The power connector of a sealed motor stands on a short hollow pedestal. That makes two flat joints, and water from a hose must get through neither.

- Lower joint: the pedestal's base, 47 mm square, on a flat pad of the body.
- Upper joint: the connector's flange, 40 mm square, on the pedestal's head, 43 mm square.
- Both have a 31 mm opening for the leads. In the upper joint the connector's 30 mm rear barrel passes through it.
- Both are pulled down by four M4 screws on a 32 mm square.
- The faces are milled and painted. The body gets hot.
- The squeezed joint should be 0.8 mm thick.
- The fleet's stores want as few different spares as possible.
- 400 a year.

Two joints with the same opening and the same screws can share one gasket, which gives the stores a single spare. Its outline is the smaller pedestal face, 43 mm square with 4 mm corners. It lies within the base below and reaches past the connector's flange by 1.5 mm above.

The bore is 31 mm, like the openings, and leaves a sealing land of 6 mm at the middle of each side below, and 4.5 mm under the connector's flange. The screw holes are 4.5 mm, with 4.9 mm of rubber between them and the bore, so each screw stays outside the seal.

I use 1 mm silicone sheet, which stands the heat. Squeezed to 0.8 mm it is compressed by 20 % and fills small unevenness in the paint. The shape is flat, so it is cut from sheet without a mould.

CAD program (build123d, mm):

```python
"""Power gasket. One under the pedestal, one under the receptacle."""

from build123d import *

GASKET_T = 1
CLEAR = {3: 3.4, 4: 4.5, 5: 5.5, 6: 6.6, 8: 9}  # clearance holes
LEAD_HOLE = 31
POWER_PITCH = 32
HEAD_W = 43
PEDESTAL_R = 4


def grid(along, across, x=0, y=0):
    return [(x + i * along / 2, y + j * across / 2) for i, j in ((1, 1), (-1, 1), (-1, -1), (1, -1))]


POWER_SPOTS = grid(POWER_PITCH, POWER_PITCH)
width = HEAD_W
corner = PEDESTAL_R
bore = LEAD_HOLE
screws = POWER_SPOTS
size = 4
thickness = GASKET_T

with BuildPart() as pad:
    with BuildSketch():
        RectangleRounded(width, width, corner)
        Circle(bore / 2, mode=Mode.SUBTRACT)
        with Locations(*screws):
            Circle(CLEAR[size] / 2, mode=Mode.SUBTRACT)
    extrude(amount=thickness)

result = pad.part
```
